Background: a diesel tank is built round a sheet folded to a U, 640 mm wide and 560 mm high outside, 5 mm thick, with an inner bend radius of 14 mm. Both ends of the U must be closed.

Requirements:
- fit inside the U, and finish level with its upper edges, where a flat 5 mm top plate lies;
- fuel-tight for the life of the boat;
- carry a full tank at 4 g: fuel of 840 kg/m³ and 0.55 m deep gives 18 kPa at the foot, falling to nothing at the top;
- stand diesel inside and damp salt air outside;
- 16 a year, at two to a tank and two tanks to a boat.

Fuel pressure is greatest at the foot, and so is the bending there. For a panel of about this shape, held on all edges, 0.23 x 0.018 x (555/5)² = 51 MPa at 5 mm, against about 65 beside a weld. At 4 mm it would be 80, so 5 mm it is. That also matches the U, which makes for an even weld.

The plate is a plain blank, 630 mm wide and 555 mm high, with its two lower corners rounded to 14 mm to follow the bend. It stands inside the U with a hair's gap, so the U locates it while it is tacked.

5052-H32 is easy to weld and stands both fuel and salt air. The laser cuts the blank, and no folding is needed.

CAD program (FreeCAD, mm):

```python
"""Tank end."""

import FreeCAD as App
import Part
from FreeCAD import Vector

TANK = (1800, 640, 560)
TANK_T = 5
TANK_R = 14
GAP = 0.02


def trough_end(width, height, thick, radius):
    """The plate that stands in the folded U, from x = 0; z = 0 is the underside of the U."""
    inset = thick + GAP
    plate = Part.makeBox(thick, width - 2 * inset, height - inset, Vector(0, -width / 2 + inset, inset))
    bottom_corners = [
        e for e in plate.Edges
        if abs(e.Length - thick) < 1e-6 and e.CenterOfMass.z < height / 2
    ]
    return plate.makeFillet(radius, bottom_corners)


result = trough_end(*TANK[1:], TANK_T, TANK_R)
Part.show(result)
```
